First gear of a hobby servo: it sits on the motor's shaft and drives a wheel beside it. Heights are from the motor's mounting face.
- Shaft: 2.0 mm, with a knurled end 2.04 mm over its ridges, from 1.9 to 4.1 mm.
- Driven wheel: 45 teeth, module 0.3, 20° pressure angle, profile shift -0.4, face from 2.9 to 3.9 mm, axis 8.4 mm away.
- The pinion turns inside a fixed 4.55 mm bore, between the motor's nose at 1.2 mm and a roof at 4.4 mm.
- 13,500 rpm unloaded, often reversing; 14.6 mN m at stall.
- Runs in grease.
- 100,000 a year.

The centre distance fixes the tooth count: 2 x 8.4 / 0.3 = 56 teeth in all, less 45, leaves 11. So few teeth would be undercut, so they are shifted out by 0.4 module, which matches the wheel's -0.4. The tip is then 4.14 mm and clears the bore by 0.2 mm a side.

At stall the teeth carry 14.6 mN m / 1.65 mm = 9 N, which brass bears easily. It is turned from rod, reamed and hobbed, and needs no hardening.

The plain 2.0 mm bore is pressed over the knurl, whose ridges bite into the brass and carry the torque. Under the teeth the wall is only 0.4 mm, so there is no room for a set screw or a key. The pinion is 2.2 mm long for a 1 mm wheel: the extra length is grip on the shaft and allows for end play. Chamfered bore ends lead the shaft in.

CAD program (build123d, mm):

```python
"""Motor pinion. It stands on z = 0, which is 1.9 mm above the motor's mounting face."""

from math import acos, cos, pi, radians, sin, tan
from build123d import *

STAGE_1 = (0.3, 11, 45, 0.02, 0.045)
PRESSURE_ANGLE, ROOT_FILLET = 20, 0.35  # degrees; in modules
SHIFT = 0.4  # pinions are shifted out and wheels in


def pinion_of(stage):
    return stage[0], stage[1], SHIFT, stage[3]


def tip_d(gear):
    module, teeth, shift, _ = gear
    return module * (teeth + 2 + 2 * shift)


BREAK = 0.1  # broken edge of small turned pieces
MOTOR_SHAFT_D = 2.0
MOTOR_PINION_L = 2.2


def level(z):
    return Plane.XY.offset(z)


def polar(r, angle):
    return r * cos(angle), r * sin(angle)


def rim_at(part, z, radius, x=0.0, y=0.0):
    """The circular edges of this radius about (x, y) at height z."""
    return part.edges().filter_by(GeomType.CIRCLE).filter_by(
        lambda e: abs(e.radius - radius) < 0.06 and (e.arc_center - Vector(x, y, z)).length < 0.01)


def half_tooth(gear, r):
    """Half the angle that an involute tooth spans at radius r."""
    module, teeth, shift, thinning = gear
    a = radians(PRESSURE_ANGLE)
    at_r = acos(min(1.0, module * teeth / 2 * cos(a) / r))
    return (pi / 2 + 2 * shift * tan(a) - thinning / module) / teeth + (tan(a) - a) - (tan(at_r) - at_r)


def toothed(gear):
    """The outline of a spur gear, with a tooth on +x."""
    module, teeth = gear[:2]
    tip = tip_d(gear) / 2
    root = tip - 2.25 * module
    blend = ROOT_FILLET * module
    start = max(root + blend, module * teeth / 2 * cos(radians(PRESSURE_ANGLE)))
    flank = [(r, half_tooth(gear, r)) for r in (start, (start + tip) / 2, tip)]
    foot = [(root + blend * (1 - sin(t)), flank[0][1] + blend * (1 - cos(t)) / root) for t in (0, pi / 4, pi / 2)]
    with BuildSketch() as tooth:
        with BuildLine():
            for side in (-1, 1):
                ThreePointArc(*[polar(r, side * half) for r, half in flank])
                ThreePointArc(*[polar(r, side * half) for r, half in foot])
                if start > foot[0][0]:
                    Line(polar(start, side * flank[0][1]), polar(foot[0][0], side * foot[0][1]))
            ThreePointArc(*[polar(tip, side * flank[2][1]) for side in (-1, 0, 1)])
            Polyline(polar(root, foot[2][1]), (root - module, 0), polar(root, -foot[2][1]))
        make_face()
    with BuildSketch() as outline:
        Circle(root)
        with PolarLocations(0, teeth):
            add(tooth.sketch)
    return outline.sketch


stage = STAGE_1
length = MOTOR_PINION_L
bore = MOTOR_SHAFT_D
spigot = None
spigot_z = 0.0
spigot_l = 0.0

gear = pinion_of(stage)
with BuildPart() as part:
    with BuildSketch():
        add(toothed(gear))
    extrude(amount=length)
    if spigot:
        with BuildSketch(level(spigot_z)):
            Circle(tip_d(gear))
            Circle(spigot[0] / 2, mode=Mode.SUBTRACT)
        extrude(amount=spigot_l, mode=Mode.SUBTRACT)
    Hole(bore / 2)
    chamfer(rim_at(part, 0, bore / 2) + rim_at(part, length, bore / 2), BREAK)

result = part.part
```
